A small walking robot needs a cover over the electronics on its back, which also presents a display and two switches to the person behind it. One is made a year. Measure x from the middle, y backward from the torso's rear face, z up from the hip axes (mm).

- It lands on two lugs at x ±24.5, y 4, z 50.5, which take M2 × 5 screws from above.
- Inside is a driver board 62.2 wide; its plugs and bent leads reach y 28.5.
- The hip servos' tabs stick out to y 3.7, up to z 6.1.
- Display: board 40 × 35.4 × 1.6, holes 36 × 30, bezel 36 × 23 × 4.8 in front of the board.
- Two slide switches, bodies 5.1 × 10.2 × 8.9.
- The legs' servo leads come in from below; those of the torso's four servos and the driver's ribbon through the torso's rear face; the display's ribbon and the wires from above, near the middle.
- It must come off with a screwdriver, and may be up to 45 deep.

The driver sets the width: 66 mm outside with 1.4 mm walls leaves 0.5 mm at each end of the board. The depth of 37 mm holds the plugs and their leads with the display behind them.

It is printed in PLA with the display face on the bed, so walls, display posts and switch collars all rise from it. The posts end 4.4 mm from the outer face, so that the bezel stands 0.4 mm proud. The collars hold the switches in glue.

Front and bottom are open: the box slides on from behind, the legs' leads rise into it, and the torso servos' leads and the driver's ribbon enter at the front. A notch 20 × 9 mm in the top edge passes the display's ribbon and the wires. The lower front corners are cut back 4.2 mm for the servo tabs.

The screws sit in two wells with 1.6 mm floors, which leaves 3.4 mm of thread in the lugs. The wells' inner ends slope at 45° to print without support. There are two low ribs on top and a spare 6.5 mm hole below the display.

The part in build123d (millimetres):

```python
"""Back box. Its y counts from 8.5 mm in front of the torso's rear face; x and z are the brief's."""

from build123d import *

SIDES = {"left": 1, "right": -1}
TAB_Z = 16
TAB_T = 2.5
SCREW_L = 5
PILOT = 1.6
CLEAR = 2.3
FIT = 0.3
END_PLAY = 0.7                  # one of the gaps that place the hip servos
BOX_NEAR = 12
BOX_W = 14.4
LEAD_ROOM = 1.5
PLATE_T = 1.6
BOSS_H = 1.5
LAP_T = 1.6
IDLE_BRACKET_T = 2
IDLE_Z = -(LEAD_ROOM + PLATE_T + BOSS_H + END_PLAY)
ROLL_Y = IDLE_BRACKET_T - LAP_T - BOX_NEAR - IDLE_Z     # y of the hip servos' backs
TORSO_W = 66
TORSO_BACK = 8.5
TORSO_TOP = 57.5
WELL_X, WELL_W, WELL_L, WELL_DEPTH = 24.5, 7, 8, 5.4
POST_D = 5
PACK_L, PACK_LOW, WALL = 37, 4.5, 1.4
PACK_REAR = TORSO_BACK + PACK_L
RIB_X, RIB_W, RIB_H = 18, 2, 0.6
NOTCH_W, NOTCH_L = 20, 9
LCD_UP = 31.3
LCD_HOLES = (36, 30)
BEZEL = (36, 23)
BEZEL_H = 4.8
BEZEL_PROUD = 0.4
SPARE_HOLE_D, SPARE_HOLE_UP = 6.5, 12
SWITCH_X = 25.3
SWITCH_UPS = (48.3, 34.5)
SWITCH_BODY = (5.1, 10.2, 8.9)
PCB_T = 1.6
LOW = (Align.CENTER, Align.CENTER, Align.MIN)
HIGH = (Align.CENTER, Align.CENTER, Align.MAX)
X, Y, Z = Vector(1, 0, 0), Vector(0, 1, 0), Vector(0, 0, 1)


def span(x, y, z, mode=Mode.ADD):
    """A block between two values on each axis."""
    with Locations(tuple((a + b) / 2 for a, b in (x, y, z))):
        Box(*(abs(b - a) for a, b in (x, y, z)), mode=mode)


def bore(at, way, d, depth):
    """A flat-bottomed hole from a point on a face."""
    with Locations(Plane(origin=at, z_dir=way)):
        Cylinder(d / 2, depth, align=LOW, mode=Mode.SUBTRACT)


half, ledge = TORSO_W / 2, TORSO_TOP - WELL_DEPTH - LAP_T
rear = Plane(origin=(0, PACK_REAR, 0), x_dir=X, z_dir=-Y)
board_depth = BEZEL_H - BEZEL_PROUD
with BuildPart() as pack:
    span((-half, half), (TORSO_BACK, PACK_REAR), (PACK_LOW, TORSO_TOP))
    face_edges = pack.edges().group_by(Axis.Y)[-1].sort_by(Axis.Z)
    chamfer(pack.edges().filter_by(Axis.Y).group_by(Axis.Z)[-1] + face_edges[1:], 0.4)
    span((WALL - half, half - WALL), (TORSO_BACK, PACK_REAR - WALL), (PACK_LOW, TORSO_TOP - WALL), Mode.SUBTRACT)
    span((-NOTCH_W / 2, NOTCH_W / 2), (TORSO_BACK, TORSO_BACK + NOTCH_L), (ledge, TORSO_TOP), Mode.SUBTRACT)
    span((-half, half), (TORSO_BACK, ROLL_Y + TAB_Z + TAB_T + 0.5), (PACK_LOW, BOX_W / 2), Mode.SUBTRACT)       # room for the hip servos' tabs
    for s in SIDES.values():
        span((s * RIB_X - RIB_W / 2, s * RIB_X + RIB_W / 2), (TORSO_BACK, PACK_REAR - 0.4), (TORSO_TOP, TORSO_TOP + RIB_H))
        with BuildSketch(Plane.YZ.offset(s * WELL_X)):      # screw wells
            end = TORSO_BACK + WELL_L + WALL
            Polygon((TORSO_BACK, ledge), (end, ledge), (end + WELL_DEPTH + LAP_T - 0.5, TORSO_TOP - 0.5), (TORSO_BACK, TORSO_TOP - 0.5), align=None)
        extrude(amount=WELL_W / 2 + WALL, both=True)
        span((s * WELL_X - WELL_W / 2, s * WELL_X + WELL_W / 2), (TORSO_BACK, TORSO_BACK + WELL_L), (ledge + LAP_T, TORSO_TOP), Mode.SUBTRACT)
        bore((s * WELL_X, TORSO_BACK + WELL_L / 2, ledge), Z, CLEAR, LAP_T)
    with Locations(rear * Pos(0, LCD_UP)):
        with GridLocations(*LCD_HOLES, 2, 2):               # posts for the display
            Cylinder(POST_D / 2, board_depth, align=LOW)
        Box(BEZEL[0] + 2 * FIT, BEZEL[1] + 2 * FIT, WALL, align=LOW, mode=Mode.SUBTRACT)
    with Locations(rear * Pos(0, LCD_UP, board_depth)), GridLocations(*LCD_HOLES, 2, 2):
        Cylinder(PILOT / 2, SCREW_L - PCB_T + 0.5, align=HIGH, mode=Mode.SUBTRACT)
    for up in SWITCH_UPS:
        with Locations(rear * Pos(SWITCH_X, up)):           # collars that the switches are glued into
            Box(SWITCH_BODY[0] + 2.4, SWITCH_BODY[1] + 2.4, 6, align=LOW)
            Box(SWITCH_BODY[0] + FIT, SWITCH_BODY[1] + FIT, 6, align=LOW, mode=Mode.SUBTRACT)
    bore((0, PACK_REAR, SPARE_HOLE_UP), -Y, SPARE_HOLE_D, WALL)

result = pack.part
```
